In the 70 mm bore of a fire nozzle, a baffle must be held dead centre in the stream, 180 mm from the front face of a perforated support disc to the bottom of the baffle's 39 mm deep socket. Disc and baffle each have a 9 mm centre hole for a screw; the disc is solid to 27 mm diameter, and the baffle's hub is 24 mm across. The distance sets a 45 degree conical slit 2.8 mm wide, water at up to 16 bar pushes the baffle outward, and 30 nozzles are built a year.

As an upper bound, 16 bar over the whole 70 mm bore pulls with 6.2 kN. A 16 mm bar with an M8 thread in each end keeps 151 mm² round the thread, so it sees 41 MPa. It also leaves 4 mm of wall in the baffle's hub, and takes only a twentieth of the bore from the water.

I use bright 304 bar, which doesn't rust in standing water. Its drawn surface is good enough as it comes, so the lathe only faces and taps it.

The bar is 182 mm long: 180 mm between disc and socket, and 2 mm that stand in a recess of the disc. Its length and the recess's depth are the sizes that matter: an error of 0.1 mm in either changes the slit by 0.07 mm, or 2.5 percent. Both threads are 18 mm deep. Small chamfers of 0.5 mm lead the bar into recess and socket.

The disc needs the recess because the screw alone doesn't hold the bar dead centre. An M8 screw in a 9 mm hole lets it sit 0.5 mm off, which makes the slit 0.35 mm, or an eighth, too wide on one side and too narrow on the other. So I ask the disc's designer for a recess 16.1 mm wide and 2 mm deep in the front face, turned true to the disc's rim; the solid middle of 27 mm has room for it. Bright bar to h9 is at most 0.04 mm thin, so it can shift 0.07 mm in the recess, and the baffle as much again on the bar, as its socket is 16.1 mm wide too. Together that changes the slit by 0.1 mm, or 4 percent. The disc is still drawn flat, and must get its recess before the bar is made. Bar and recess belong together: on a flat disc this bar would open the slit by 1.4 mm, or half.

The model, in build123d:

```python
"""Stem."""

from build123d import *

LEAD_IN = 0.5
PITCH = {3: 0.5, 4: 0.7, 5: 0.8, 6: 1.0, 8: 1.25, 10: 1.5, 12: 1.75, 20: 2.5}  # ISO metric coarse
CORE = {3: 2.5, 4: 3.3, 5: 4.2, 6: 5.0, 8: 6.8, 10: 8.5, 12: 10.2}  # tap drills
PIN_TAP = 18
STEM_D = 16
STEM_L = 180  # from the disc's front face to the bottom of the baffle's socket
STEM_SUNK = 2  # stands in the disc's recess, which centres it


def place(origin, z=(0, 0, 1), x=None):
    """A frame at origin with its z and x along the given ways."""
    return Plane(origin, x_dir=x or ((1, 0, 0) if abs(Vector(z).normalized().X) < 0.9 else (0, 1, 0)), z_dir=z).location


def half_section(*corners):
    """The sketch of a turned piece from corners (r, z); a third number chamfers that corner."""
    points = []
    for before, corner, after in zip(corners[-1:] + corners[:-1], corners, corners[1:] + corners[:1]):
        here = Vector(corner[:2])
        cuts = [here + (Vector(other[:2]) - here).normalized() * corner[2] for other in (before, after)] if len(corner) > 2 else [here]
        points += [(p.X, p.Y) for p in cuts]
    with BuildSketch(Plane.XZ) as sketch:
        Polygon(*points, align=None)
    return sketch.sketch


def bores(mouths, d, depth):
    """Holes in the piece that is being built; each runs down the z of its mouth."""
    with Locations(*mouths):
        Cylinder(d / 2, depth, align=(Align.CENTER, Align.CENTER, Align.MAX), mode=Mode.SUBTRACT)


def drill_depth(size, depth):
    return depth + 2.5 * PITCH[size]


def tapped(mouths, size, depth):
    """Blind tapped holes, with the tap drill's run-out and point."""
    r, floor = CORE[size] / 2, -drill_depth(size, depth)
    hole = Solid.revolve(half_section((0, 0), (size / 2, 0), (size / 2, -depth), (r, -depth), (r, floor), (0, floor - 0.6 * r)).face(), 360, Axis.Z)
    with Locations(*mouths):
        add(hole, mode=Mode.SUBTRACT)


def tommy_mouth(d, length):
    return place((d / 2, 0, length / 2), (1, 0, 0))


d = STEM_D
length = STEM_L + STEM_SUNK
size = 8
depth = PIN_TAP
tommy = 0

with BuildPart() as bar:
    revolve(half_section((0, 0), (d / 2, 0, LEAD_IN), (d / 2, length, LEAD_IN), (0, length)), Axis.Z)
    tapped([place((0, 0, 0), (0, 0, -1)), Pos(0, 0, length)], size, depth)
    if tommy:
        bores([tommy_mouth(d, length)], tommy, d)

result = bar.part
```
